The dark "face" of a delivery-sized robot covers the front of its cabin and turns both corners. Two eyes and two corner lights shine through it; a camera looks out from behind.

Heights from the floor, in mm.
- Cabin front and sides lean inward by 1.3 degrees; at height 545 the cabin is 868 wide.
- Side panels begin 129 behind the front (at height 545). Roof underside at 1,345; below, the panel tucks behind a nose whose rim is at 545.
- Eyes: chevron diffusers with 30 mm strokes, centred at 908, 210 high; the strokes' centrelines meet 96 from the middle and end 191 from it.
- Corner lights: 588 x 24 diffusers, centred at 979; they must lie flat.
- All diffusers are made 0.1 smaller all round than these sizes, for the glue.
- A metal carrier 5.5 behind the front takes foam tape.
- Sun, rain, -20 to 50 °C.

Make 100 a year.

The camera needs a panel that is dark outside yet lets light through: 4 mm smoked acrylic. A moulding tool for a panel 870 mm wide and 842 high doesn't pay at a hundred a year, so the shape avoids double curvature. It is made of flats joined by plain bends, can be cut flat by laser, and is then bent hot over a form. Cast acrylic shrinks by up to 2% when it is first heated for bending, 12 mm on a 588 mm slot, so the sheet must be shrunk in the oven before it is cut.

Each corner has two bends, of 95 and 55 mm radius, with a 32 mm flat between them. The flat gives the 24 mm light strip a level seat with 4 mm to spare on each side.

The eyes and strips are open slots for the diffusers. Where a chevron's two arms meet, the panel's point between them is rounded to 2 mm, so that the diffuser fitted round it needs no sharp notch.

The panel runs from height 500, 45 mm below the nose's rim, to 1,342, and ends 1 mm short of the side panels. It has no screw holes: in the sun the dark panel may reach 80 °C and grow about 3 mm more across its width than the metal behind it. That is 1.5 mm to each side, no more than the foam tape is thick, and the tape takes it in shear.

The model, in OpenSCAD:

```openscad
// Face panel. Cut flat, then heated and draped over a form.
//
// z = 0 is the floor and x = 0 the middle, with the robot's left at +x. The front faces -y; at height 545 it stands at y = -734.

$fn = 96;

BODY_X = 455;
BODY_FRONT = -755;
NOSE_Z = 545;
// at the height of the nose
UPPER_X = 434;
UPPER_FRONT = -734;
LEAN = 1.3;
ROOF_Z = 1342;
CORNER_R = 95;
CHEEK_R = 55;
FACET_W = 32;
FACET_ANGLE = 35;
FACE_T = 4;
FACE_LOW = 500;
FACE_SEAM = -606;
EYE_Z = 908;
EYE_TIP = 96;
EYE_END = 191;
EYE_RISE = 90;
EYE_W = 30;
STRIP_Z = 979;
STRIP_L = 588;
STRIP_W = 24;
DECK_Z = 480;

OVERLAP = 50;  // how far each half runs past the middle and the seam

function lean_at(z) = (z - NOSE_Z) * tan(LEAN);
function unit(v) = v / norm(v);

FACET_RUN = FACET_W + CHEEK_R * tan(FACET_ANGLE / 2) + CORNER_R * tan(45 - FACET_ANGLE / 2);
FACET_X = FACET_RUN * sin(FACET_ANGLE);
FACET_Y = FACET_RUN * cos(FACET_ANGLE);

module both_sides() {
    children();
    mirror([1, 0, 0]) children();
}

// A slot along y.
module stadium(length, width) {
    hull()
        for (s = [1, -1])
            translate([0, s * (length - width) / 2]) circle(d = width);
}

// The left front of the upper body's plan, at the height of the nose.
module upper_plan(level) {
    back = FACE_SEAM + OVERLAP + level;
    hull() {
        translate([UPPER_X - FACET_X - CORNER_R * tan(45 - FACET_ANGLE / 2), UPPER_FRONT + CORNER_R])
            circle(CORNER_R - level, $fn = 360);
        translate([UPPER_X - CHEEK_R, UPPER_FRONT + FACET_Y + CHEEK_R * tan(FACET_ANGLE / 2)])
            circle(CHEEK_R - level, $fn = 360);
        polygon([
            [-OVERLAP - level, UPPER_FRONT + level],
            [UPPER_X - level, back],
            [-OVERLAP - level, back]
        ]);
    }
}

// The left half of the skin, leaning in from the front and the side.
module half_skin() {
    t = tan(LEAN);
    translate([0, 0, NOSE_Z])
        multmatrix([
            [1, 0, -t, 0],
            [0, 1,  t, 0],
            [0, 0,  1, 0],
            [0, 0,  0, 1]
        ])
            translate([0, 0, DECK_Z - 20 - NOSE_Z])
                linear_extrude(height = ROOF_Z - DECK_Z + 40)
                    difference() {
                        upper_plan(0);
                        upper_plan(FACE_T / cos(LEAN));
                    }
}

// On the outside of the face: x to the right, y up, z out.
module on_face(z) {
    translate([0, UPPER_FRONT + lean_at(z), z])
        rotate([90 - LEAN, 0, 0])
            children();
}

// On the middle of the left corner's flat: y up, z out.
module on_facet(z) {
    across = [sin(FACET_ANGLE), cos(FACET_ANGLE), 0];
    up = unit([-tan(LEAN), tan(LEAN), 1]);
    out = unit(cross(across, up));
    side = cross(up, out);
    corner = [UPPER_X - lean_at(z), UPPER_FRONT + lean_at(z) + FACET_Y, z];
    p = corner - across * (CHEEK_R * tan(FACET_ANGLE / 2) + FACET_W / 2);
    multmatrix([
        [side[0], up[0], out[0], p[0]],
        [side[1], up[1], out[1], p[1]],
        [side[2], up[2], out[2], p[2]],
        [0, 0, 0, 1]
    ])
        children();
}

// The eye on the robot's left; its strokes' centrelines meet at the origin.
module chevron(width) {
    offset(r = -2) offset(delta = 2)
        for (s = [1, -1])
            hull() {
                circle(d = width);
                translate([EYE_END - EYE_TIP, s * EYE_RISE]) circle(d = width);
            }
}

difference() {
    intersection() {
        both_sides() half_skin();
        translate([-BODY_X, BODY_FRONT, FACE_LOW])
            cube([2 * BODY_X, FACE_SEAM - BODY_FRONT, ROOF_Z - FACE_LOW]);
    }

    on_face(EYE_Z)
        for (turn = [0, 180])
            rotate([0, 0, turn])
                translate([EYE_TIP, 0, -2 * FACE_T])
                    linear_extrude(height = 2 * FACE_T + 1)
                        chevron(EYE_W);

    both_sides()
        on_facet(STRIP_Z)
            translate([0, 0, -FACE_T - 1])
                linear_extrude(height = FACE_T + 2)
                    stadium(STRIP_L, STRIP_W);
}
```
